Inside a crawler's camera head, one piece must hold the rear bearing of the rolling spindle, the motor that turns it, and a slip ring. Zero is the ledge it rests on, at the spindle's axis; y is up, and the gears run in front.

- Bearing: 20 × 32 × 7 mm, front face level with the ledge, about 100 N radial. The spindle already stands in its front bearing, 16 mm ahead from middle to middle.
- Motor: 16 mm across, axis at y 26.4, front face 3 mm behind the ledge, 5 mm pilot, two M2 threads 5.5 mm to each side.
- Slip ring: 12.5 mm body entering from behind, 22 mm flange 10 mm behind the ledge, M2 screws 8.7 mm to each side.
- Ledge: M3 threads at x ±16.5, y ±21.
- Cell: 43 mm wide, 73 mm high.

Lamp wires pass forward at x ±19.5, y ±35. A zero sensor sits on the front face at y -17, with its wire led back. Air must pass from back to front. 300 a year.

Spindle and motor share a gear mesh, so I cut both seats in one 10 mm plate of milled 6061, and the 26.4 mm between them comes from one piece. The bearing is pressed in from the front, 7 mm deep. The motor enters a 16.5 mm recess from behind, up to a 3 mm web. Between the two seats 2.2 mm of wall is left.

Behind the bearing a 12.6 mm bore passes the slip ring, whose screws hold in the remaining metal. The plate fits the cell's sides with 0.04 mm each, which places it crosswise. Nothing on the plate sets its height: the 3.4 mm holes leave 0.2 mm each way on the M3 screws, and over the 16 mm between the bearings that would tilt the spindle by 0.7°, too much for ball bearings. So the spindle must set it: stand the spindle upright, so that no weight pulls the plate aside, slide the plate onto it with the screws loose, let it settle, then tighten them evenly in turn. Turning the spindle by hand wouldn't show a tilt, as the motor is already in mesh and holds it. The plate's corners are cut back at the top and it stops at y -26 below, so the lamp wires get by.

Two 2.2 mm holes go through, one for the sensor's wire and one at y -11.8 for air, which reaches the open gap of the bearing. The M3 heads sink 4 mm into the back.

CAD program (build123d, mm):

```python
"""Bearing plate. : the spindle's rear bearing, the pan motor and the slip ring. Z forward, from the face on the carrier's ledge; Y up."""

from math import radians, sin, tan
from build123d import *

X, Y, Z = Vector(1, 0, 0), Vector(0, 1, 0), Vector(0, 0, 1)
BOTH = (-1, 1)  # right, left


def at(point, way=Z, across=None):
    """A place whose Z axis points along way."""
    return Location(Plane(origin=point, z_dir=way, x_dir=across or (Y if abs(Vector(way).X) > 0.9 else X)))


CLEAR = {2: 2.2, 2.5: 2.7, 3: 3.4, 4: 4.5, 5: 5.5, 6: 6.6}
SUNK_HEAD = 2.24  # ISO 10642, times the thread
B6804 = (20, 32, 7, 23.8)
LEAD_IN = 0.5
PLAY = 0.04
TIGHT = 0.01
CELL_Y = 21.5
CELL_Z = 36.5
PAN_M = 0.8
PAN_TEETH = 48
PINION_TEETH = 18
HALL_WIRE_Z = -19
PAN_MOTOR_Z = PAN_M * (PAN_TEETH + PINION_TEETH) / 2
PLATE_T, PLATE_SCREWS = 10, [(s * 16.5, e * 21) for e in BOTH for s in BOTH]
SMALL_MOTOR_D = 16
SMALL_PILOT_D = 5
SMALL_SCREW = 5.5
MOTOR_WEB = 3
RING_D = 12.5
RING_SCREW = 8.7
AIR_D = 2.2
PLATE_AIR_Z = -11.8


def xy(z):
    return Plane.XY.offset(z)


def outline(corners):
    """The face inside corners (u, v) or (u, v, radius)."""
    points, arcs = [Vector(*c[:2]) for c in corners], []
    for k, corner in enumerate(corners):
        p, r = points[k], (*corner, 0)[2]
        a, b = (points[k - 1] - p).normalized(), (points[(k + 1) % len(points)] - p).normalized()
        half = radians(a.get_angle(b)) / 2
        arcs.append((p + a * (r / tan(half)), p + (a + b).normalized() * (r / sin(half) - r), p + b * (r / tan(half))) if r else (p,))
    edges = [Edge.make_three_point_arc(*arc) for arc in arcs if len(arc) == 3]
    edges += [Edge.make_line(a[-1], b[0]) for a, b in zip(arcs, arcs[1:] + arcs[:1]) if (a[-1] - b[0]).length > 1e-5]
    face = Face(Wire(edges))
    return face if face.normal_at().Z > 0 else -face


def pad(plane, length, *shapes, mode=Mode.ADD):
    """Extrudes outlines or sketches from the plane."""
    with BuildSketch(plane) as sketch:
        add([outline(s) if isinstance(s, list) else s for s in shapes])
    extrude(sketch.sketch, amount=length, dir=plane.z_dir, mode=mode)


def spin(profile, places=(Location(),), mode=Mode.ADD):
    """Revolves a profile (radius, z) about the Z axis of each place."""
    solid = Solid.revolve(Plane.XZ * outline(profile), 360, Axis.Z)
    add([place * solid for place in places], mode=mode)


def steps(*lengths):
    """The profile of a solid shaft: its first z, then (diameter, z at which that diameter ends)."""
    z, profile = lengths[0], [(0, lengths[0])]
    for d, end in lengths[1:]:
        profile, z = profile + [(d / 2, z), (d / 2, end)], end
    return profile + [(0, z)]


def drill(points, way, *holes, mouth=0):
    """Holes into a face that looks along way: (diameter, depth) from the widest on; mouth is the width of a 90 degree chamfer."""
    profile = steps(0, *((d, -depth) for d, depth in holes))
    if mouth:
        profile[1:2] = [(holes[0][0] / 2 + mouth, 0), (holes[0][0] / 2, -mouth)]
    spin(profile, [at(p, way) for p in points], Mode.SUBTRACT)


def countersink(points, way, m, depth):
    drill(points, way, (CLEAR[m], depth), mouth=(SUNK_HEAD * m - CLEAR[m]) / 2)


def seat(bearing):
    """Diameter of the bore round it."""
    return bearing[1] - TIGHT


def seat_small_motor(point, way, across):
    """Pilot hole and countersinks for a 16 mm gearmotor, in the face that looks away from it."""
    drill([point], way, (SMALL_PILOT_D + 0.1, MOTOR_WEB))
    countersink([Vector(point) + across * (s * SMALL_SCREW) for s in BOTH], way, 2, MOTOR_WEB)


with BuildPart() as plate:
    half = [(CELL_Y - PLAY, -26, 4), (CELL_Y - PLAY, 26, 3), (11, CELL_Z - 0.5, 3)]
    pad(xy(0), -PLATE_T, half + [(-u, *rest) for u, *rest in reversed(half)])
    drill([(0, 0, 0)], Z, (seat(B6804), B6804[2]), (26, B6804[2] + 0.5), (RING_D + 0.1, PLATE_T), mouth=LEAD_IN)
    drill([(0, PAN_MOTOR_Z, -PLATE_T)], -Z, (SMALL_MOTOR_D + 0.5, PLATE_T - MOTOR_WEB))
    seat_small_motor((0, PAN_MOTOR_Z, 0), Z, X)
    drill([(s * RING_SCREW, 0, -PLATE_T) for s in BOTH], -Z, (2, PLATE_T - B6804[2]))
    drill([(0, HALL_WIRE_Z, 0)], Z, (2.2, PLATE_T))
    drill([(0, PLATE_AIR_Z, 0)], Z, (AIR_D, PLATE_T))
    drill([(*p, -PLATE_T) for p in PLATE_SCREWS], -Z, (6, 4), (CLEAR[3], PLATE_T))

result = plate.part
```
